- Keeps its neighbours apart on a cross axle in the turret of a construction-toy rover, and stops them sliding.
- Axle: 4.7 over the tips, arms 1.88; its axis is the datum.
- Gap to fill along the axle: 8.1 mm between flat faces.
- A second axle runs parallel, 8 mm away, with round elements 7.4 across on it.
- Load: only the weight of a few small plastic elements, and shaking.
- A child pushes it on and pulls it off without tools, many times.
- Dry, indoors. Yearly need 400,000.

This spacer has to grip, yet come off in small fingers. A closed ring is stiff, so a small error in the hole would change its grip a good deal. A slit 1.1 mm wide therefore runs right through one side and lets the ring open like a clip. The cross hole clears the axle all round, except at two opposite tips, which it pinches by 0.04. Hole and axle must each be held to 0.01 across these tips: a plain mould's 0.1 is more than the whole pinch, and would leave some bushes loose and others too tight. The holding force is to be tested.

The length is 7.8 mm, which leaves 0.3 in the gap, so it spaces the neighbours without jamming them. At 7.4 across it clears the elements on the next axle by 8 - 3.7 - 3.7 = 0.6.

The hole opens slightly toward both ends, so the bush goes on either way round.

It is moulded in ABS, parted at half its length, with draft both ways. Hole and slit lie along the pull and need no slides.

The model, in FreeCAD:

```python
"""Bush."""

import math
import FreeCAD as App
import Part
from FreeCAD import Vector

BEAM_W = 7.4
BEAM_T = 7.8
AXLE_D = 4.7
CROSS_D, CROSS_ARM, BAR_HOLE = 4.8, 1.96, 3  # a cross hole clears an axle all round; a round bore of BAR_HOLE takes off its inner corners
SPRUNG, RELIEF_W = 0.04, 1.1  # it pinches only two of the axle's tips, by this much, in a wall that a long slit makes soft
GRIP, LEAD = 2.9, 0.15  # a cross hole is straight for GRIP, then opens by LEAD a side
DRAFT = 0.6
SLOPE = math.tan(math.radians(DRAFT))


def turned(profile):
    """A body of revolution about Z from (radius, z) points."""
    points = [Vector(r, 0, z) for r, z in profile]
    face = Part.Face(Part.makePolygon(points + points[:1]))
    return face.revolve(Vector(0, 0, 0), Vector(0, 0, 1), 360)


def drum(d, length):
    top = d / 2 - SLOPE * length / 2
    return turned([(0, -length / 2), (top, -length / 2), (d / 2, 0), (top, length / 2), (0, length / 2)])


def cross(d, arm, bore, pinch, z):
    """The outline at height z of a cross d over its tips; the arm along y is pinch over its tips."""
    a = arm / 2
    x = math.sqrt((d / 2) ** 2 - a ** 2)
    y = math.sqrt((pinch / 2) ** 2 - a ** 2)
    c = math.sqrt((bore / 2) ** 2 - a ** 2)
    m = bore / 2 * math.sqrt(0.5)
    # each corner, with the middle of the arc that follows it, or None for a line
    path = [
        ((x, -a), (d / 2, 0)), ((x, a), None),
        ((c, a), (m, m)), ((a, c), None),
        ((a, y), (0, pinch / 2)), ((-a, y), None),
        ((-a, c), (-m, m)), ((-c, a), None),
        ((-x, a), (-d / 2, 0)), ((-x, -a), None),
        ((-c, -a), (-m, -m)), ((-a, -c), None),
        ((-a, -y), (0, -pinch / 2)), ((a, -y), None),
        ((a, -c), (m, -m)), ((c, -a), None),
    ]
    edges = []
    for (start, middle), (end, _) in zip(path, path[1:] + path[:1]):
        p, q = Vector(*start, z), Vector(*end, z)
        if middle:
            edges.append(Part.Arc(p, Vector(*middle, z), q).toShape())
        else:
            edges.append(Part.LineSegment(p, q).toShape())
    return Part.Wire(edges)


def cross_hole(thick, tight):
    """A cross hole with a lead-in at both mouths. Only the ends of the arm along y grip."""
    def section(more, z):
        return cross(CROSS_D + more, CROSS_ARM + more, BAR_HOLE + more, AXLE_D - tight + more, z)

    straight = Part.Face(section(0, -GRIP)).extrude(Vector(0, 0, 2 * GRIP))
    lead_in = Part.makeLoft([section(0, GRIP), section(2 * LEAD, thick / 2 + 0.1)], True, True)
    return [straight, lead_in, lead_in.rotated(Vector(0, 0, 0), Vector(1, 0, 0), 180)]


def relief(x0, x1):
    """A slit along x through a cross hole, so that the two walls that grip can spring apart."""
    h = BEAM_T / 2 + 1
    root = RELIEF_W / 2
    tip = root + SLOPE * h
    points = [Vector(x0, y, z) for y, z in [(-tip, -h), (tip, -h), (root, 0), (tip, h), (-tip, h), (-root, 0)]]
    return Part.Face(Part.makePolygon(points + points[:1])).extrude(Vector(x1 - x0, 0, 0))


part = drum(BEAM_W, BEAM_T)
for tool in cross_hole(BEAM_T, SPRUNG):
    part = part.cut(tool)
part = part.cut(relief(-BEAM_W, 0))  # slit right through

result = part.removeSplitter()
Part.show(result)
```
